A free piston in an air hammer needs a closed end behind it. This cap is that end, and it must seal while supply air flows round its outside. Sizes in mm, backwards from the cylinder's rear face.
- Cylinder: 20 bore, chamfered to 20.8 at the mouth. Outside it is 28 across, with two air flats 24 apart that must stay open.
- Piston: its rear face can come back to −1.5 and no further.
- Room behind: 25 across, with a floor at 4.2.
- A rubber disc, 7 across and 4 thick, holds the cap down from that floor. It should be squeezed by 0.8 and must not wander.
- 6 bar behind it always, and up to 6 bar in front in turn, about 4,000 times a minute.
- It drops in by hand. 6,000 a year.

The cap is pressed on by air and rubber, so it needs no thread. I turn it from 42CrMo4, harden it to 48 HRC in case the piston touches it, and grind it where it seals.

A spigot 19.7 mm across and 1.5 mm long centres it in the bore and sets the piston's limit. The flange is 23 mm across. That covers the chamfered mouth, stays inside the 24 mm flats, and leaves 1 mm all round for air.

At 6 bar the back sees 415 mm² × 0.6 MPa = 249 N. The front sees at most 204 N over the 20.8 mm mouth, so equal pressure still holds the cap shut. The rubber holds it when there is no air.

The flange is 2.5 mm thick with a recess 1.5 mm deep and 7 mm wide. The disc sits snugly in it, and its free end would reach 5 mm, which gives the 0.8 mm squeeze.

The part in CadQuery (millimetres):

```python
"""Cylinder cap. X runs backwards from the spigot's front face; the cylinder's rear face is at X = 1.5."""

import cadquery as cq

EDGE = 0.4
LID_D, LID_H, SPIGOT_D, SPIGOT_L = 23, 2.5, 19.7, 1.5
CUSHION_D = 7
RECESS_DEPTH = 1.5

cap = (
    cq.Workplane("YZ")
    .circle(SPIGOT_D / 2)
    .extrude(SPIGOT_L)
    .faces("<X")
    .edges()
    .chamfer(EDGE)
    .faces(">X")
    .workplane()
    .circle(LID_D / 2)
    .extrude(LID_H)
    .faces(">X")
    .edges()
    .chamfer(EDGE)
    .faces(">X")
    .workplane()
    .hole(CUSHION_D, RECESS_DEPTH)
)

result = cap
```
